- Fixed friction face of a spring-applied holding brake, inside a sealed motor.
- A lining ring, 102 to 120 mm across, is pressed on it with 1,500 N. At a friction of 0.40 this face takes 33 N m.
- It stands on three spacers, 8 mm across, on a 129 mm circle at 0, 120 and 240°. An M5 button-head screw passes through it and through each spacer.
- A driving hub, 56 mm over its corners, must pass through the middle at assembly.
- Leads run past outside it, 76 mm from the axis.
- The brake opens by only 0.2 mm, so the lining must come free all round.
- 12,000 a year.

The whole part is a flat ring with three holes, so it is blanked from S235 strip. With 0.2 mm of travel, a bowed plate would drag on the lining, so both faces are ground after blanking, to 3.8 mm.

The outside is 146 mm. That leaves 5.7 mm of metal outside each screw hole and 3 mm to the leads. The bore is 88 mm: the lining is backed across its full width with 7 mm to spare, and the hub passes with 16 mm all round.

The screw holes are 5.5 mm, plain clearance for M5. The torque comes to 33 / 0.0645 / 3 ≈ 170 N at each screw, which the clamped joint carries by friction. The faces stay bare steel.

The part in CadQuery (millimetres):

```python
"""Brake plate."""

import math
import cadquery as cq

CLEARANCE = {2.5: 2.9, 3: 3.4, 4: 4.5, 5: 5.5, 8: 8.5}
BRAKE_PCD, BRAKE_STATIONS = 129, 18
PLATE_T = 3.8
PLATE_D = 146
PLATE_BORE = 88
BRAKE_SCREW = 5


def polar(radius, angle):
    return radius * math.cos(math.radians(angle)), radius * math.sin(math.radians(angle))


def circle_of(pcd, count, start=0):
    return [polar(pcd / 2, start + 360 * k / count) for k in range(count)]


STATIONS = circle_of(BRAKE_PCD, BRAKE_STATIONS)
SPACERS = STATIONS[0::6]

result = (
    cq.Workplane("XY")
    .circle(PLATE_D / 2)
    .circle(PLATE_BORE / 2)
    .pushPoints(SPACERS)
    .circle(CLEARANCE[BRAKE_SCREW] / 2)
    .extrude(PLATE_T)
)
```
